On a slope mower an SPZ belt drives the generator from an engine pulley of 125 mm datum diameter, which turns at 2,050 rpm, and the generator should run at about 3,600. Its shaft is 17 mm in diameter and 22 mm long from the shoulder, with a 5 x 5 x 18 mm key and an M6 thread in the end, and the belt's middle must lie 15 mm from the shoulder. A brake on the generator also stops the cutter through this belt, which puts up to 8 N m on the pulley amid grass dust; 300 are made a year.

The speeds set the size: 125 x 2,050 / 3,600 gives a datum diameter of 71 mm, 75 mm over the rim. A pulley this small takes the 34 degree groove of the SPZ section, 11 mm deep.

The groove's middle is 15 mm from the shoulder face, so the belt runs true. The pulley is 24 mm wide, 2 mm more than the shaft's length, and a washer and M6 bolt can therefore clamp it to the shoulder.

The brake's 8 N m makes 8 / 0.0085 = 940 N at the key, about 32 MPa on its side, so ordinary free-cutting steel is enough. Turned from bar with a broached keyway, it needs no casting pattern. Zinc plating keeps off rust.

CAD program (build123d, mm):

```python
"""Generator pulley."""

from math import radians, tan
from build123d import *

GENERATOR_SHAFT = 17
GENERATOR_KEY = (5, 5)
PULLEY_D, SMALL_PULLEY_D, PULLEY_W, GROOVE_Z = 125, 71, 24, 15  # datum diameters for an SPZ 825 belt
GROOVE_W, GROOVE_DEPTH, GROOVE_RIM, GROOVE_ANGLE = 9.7, 11, 2, {PULLEY_D: 38, SMALL_PULLEY_D: 34}  # ISO 4183 groove SPZ


def contour(plane, corners):
    """A polygon through corners (u, v); a third number rounds that corner."""
    with BuildSketch(plane) as sketch:
        Polygon(*[c[:2] for c in corners], align=None)
        for u, v, r in (c for c in corners if len(c) == 3):
            fillet(sketch.vertices().sort_by_distance((u, v, 0))[0], r)
    return sketch.sketch


def turned(profile):
    """Half section through (radius, z) points, to revolve about Z."""
    return contour(Plane.XZ, profile)


def circles(plane, centres, d):
    with BuildSketch(plane) as sketch:
        with Locations(*centres):
            Circle(d / 2)
    return sketch.sketch


def keyed_bore(d, key):
    """A bore with its keyway toward +x."""
    with BuildSketch() as sketch:
        Circle(d / 2 + 0.02)
        Rectangle(keyway_top(d, key), key[0], align=(Align.MIN, Align.CENTER))
    return sketch.sketch


def keyway_top(d, key):
    return round(d / 2 + 0.45 * key[1] + 0.15, 1)


def pulley_profile(datum_d):
    r, middle = datum_d / 2 + GROOVE_RIM, GROOVE_Z
    floor = GROOVE_W / 2 - GROOVE_DEPTH * tan(radians(GROOVE_ANGLE[datum_d] / 2))
    return [(r - 1, 0), (r, 1), (r, middle - GROOVE_W / 2), (r - GROOVE_DEPTH, middle - floor), (r - GROOVE_DEPTH, middle + floor),
            (r, middle + GROOVE_W / 2), (r, PULLEY_W - 1), (r - 1, PULLEY_W)]


profile = pulley_profile(SMALL_PULLEY_D)
bore = GENERATOR_SHAFT
key = GENERATOR_KEY
tapped = ()

length, r = profile[-1][1], bore / 2 + 0.02
with BuildPart() as wheel:
    revolve(turned([*profile, (r + 0.5, length), (r, length - 0.5), (r, 0.5), (r + 0.5, 0)]), Axis.Z)
    extrude(keyed_bore(bore, key), amount=length, mode=Mode.SUBTRACT)
    if tapped:
        extrude(circles(Plane.XY, tapped, 10), amount=length, mode=Mode.SUBTRACT)

result = wheel.part
```
